Under the main fins of a processor cooler there is free air that two of the heat pipes could use. Design a small fin pack for that space, one for each of two towers, 40,000 a year.

Heights are over the processor's lid; y is measured from the fan's middle, along the air.

- Two 6 mm pipes at x = ±9, y = 45.5, upright from 25.1 mm. Solder them with 0.05 mm a side.
- The next fin pack starts at 38.6 mm and rests on this one.
- Two more pipes pass at y = 39.3. Their middles lie at x = ±19 at the bottom and ±20.5 higher up; they still lean at first. A further pair stays outside x = ±24.
- Screw heads, 8.5 mm across, stand at x = ±27, y = 54, up to 31.5 mm, and are driven from above.
- The fan's face is at y = 15, and the room ends at y = 60.

The pack can begin only where its two pipes are upright, so the first fin lies at 25.8 mm. Eight fins at 1.6 mm pitch then fill the 12.8 mm up to the next pack. They are 0.3 mm aluminium 1050, pierced, collared, folded and zipped in a progressive die, and nickel plated for the solder.

Each fin is 42 mm wide and narrower at the front, which leaves over 4 mm to the screw heads. A recess in each side, from x = 14.5 outward and y = 35 to 43.5, lets the second pair of pipes by. Those pipes are not soldered here, because they still lean at the lower fins.

Collars 1.52 mm high pass the heat across and leave a 0.08 mm seam where solder wicks in. A 2 mm hole beside each collar admits the paste needle. Folded tabs at the nose and sides set the pitch. The top fin keeps its collars and tabs, which reach up to the pack above.

The part in FreeCAD (millimetres):

```python
"""Low fins. z = 0 is the underside of the first fin, 25.8 over the processor's lid."""

import FreeCAD as App
import Part
from FreeCAD import Vector

depth = 120
pipe_d = 6
row_y = 39.3
pipes = [(9, 45.5, 18, 15, 3.3), (20.5, row_y, 24, 18, 3.3), (32, row_y, 27.5, 18, 3.5), (43.5, row_y, 29, 18, 1.8)]
legs = [(s * x, y) for x, y, *_ in pipes for s in (-1, 1)]
solder_gap = 0.1  # on the diameter
seat_d = pipe_d + solder_gap
paste_d, paste_web = 2, 1.7  # a needle lays solder paste down a hole beside each collar; the die leaves a web in place of a keyhole
collar_seam = 0.08  # each collar ends just short of the next fin, and the molten solder wicks in there
fin_t, fin_pitch = 0.3, 1.6
low_fins = 8
front = depth / 2
back = 20
nose_y = 58
notch_y = 48
low_x = 21
nose = [(8, nose_y, 8), (13, front, 8), (19.5, front, 0.5), (16.5, notch_y, 3)]
low_half = nose + [(low_x, notch_y, 0.5), (low_x, 43.5, 0.5), (14.5, 43.5, 3), (14.5, 35, 3), (low_x, 35, 0.5), (low_x, back, 0.5)]
lock_w, lock_gap, lock_ys = 3.4, 0.8, (24.5, 53.5)  # folded tabs in pairs, drawn without their hooks


def whole(half):
    """A half outline and its mirror image."""
    return half + [(-x, y, r) for x, y, r in reversed(half)]


def rounded(corners, height):
    """A plate from a polygon of (x, y, corner radius)."""
    points = [Vector(x, y, 0) for x, y, r in corners]
    plate = Part.Face(Part.makePolygon(points + points[:1])).extrude(Vector(0, 0, height))
    for x, y, r in corners:
        middle = Vector(x, y, height / 2)
        edge = min(plate.Edges, key=lambda e: e.CenterOfMass.distanceToPoint(middle))
        plate = plate.makeFillet(r, [edge])
    return plate


def locks(x, ys):
    """Folded tabs as (from, to): a pair on the nose, and a pair at each y on both sides."""
    spans = [(-lock_gap / 2 - lock_w, -lock_gap / 2), (lock_gap / 2, lock_gap / 2 + lock_w)]
    return [((a, nose_y), (b, nose_y)) for a, b in spans] + [((s * x, y + a), (s * x, y + b)) for s in (-1, 1) for y in ys for a, b in spans]


pipe_seats = [(x, y, seat_d) for x, y in legs]
low_stack = (whole(low_half), low_fins, locks(low_x, lock_ys[:1]), pipe_seats[:2])


def paste_holes(collars):
    return [(x, y - (d + paste_d) / 2 - paste_web, paste_d) for x, y, d in collars]


def fin_stack(outline, count, tabs, collars):
    added = [Part.makeCylinder(d / 2 + fin_t, fin_pitch - collar_seam, Vector(x, y, 0)) for x, y, d in collars]

    blank = rounded(outline, fin_pitch)
    for (x0, y0), (x1, y1) in tabs:
        w = abs(x1 - x0) or 2 * fin_t
        h = abs(y1 - y0) or 2 * fin_t
        corner = Vector((x0 + x1 - w) / 2, (y0 + y1 - h) / 2, 0)
        added.append(Part.makeBox(w, h, fin_pitch, corner).common(blank))

    layer = rounded(outline, fin_t).multiFuse(added)
    for x, y, d in collars + paste_holes(collars):
        layer = layer.cut(Part.makeCylinder(d / 2, fin_pitch, Vector(x, y, 0)))

    layers = [layer.translated(Vector(0, 0, k * fin_pitch)) for k in range(count)]
    return layers[0].multiFuse(layers[1:]).removeSplitter()


result = fin_stack(*low_stack)
Part.show(result)
```
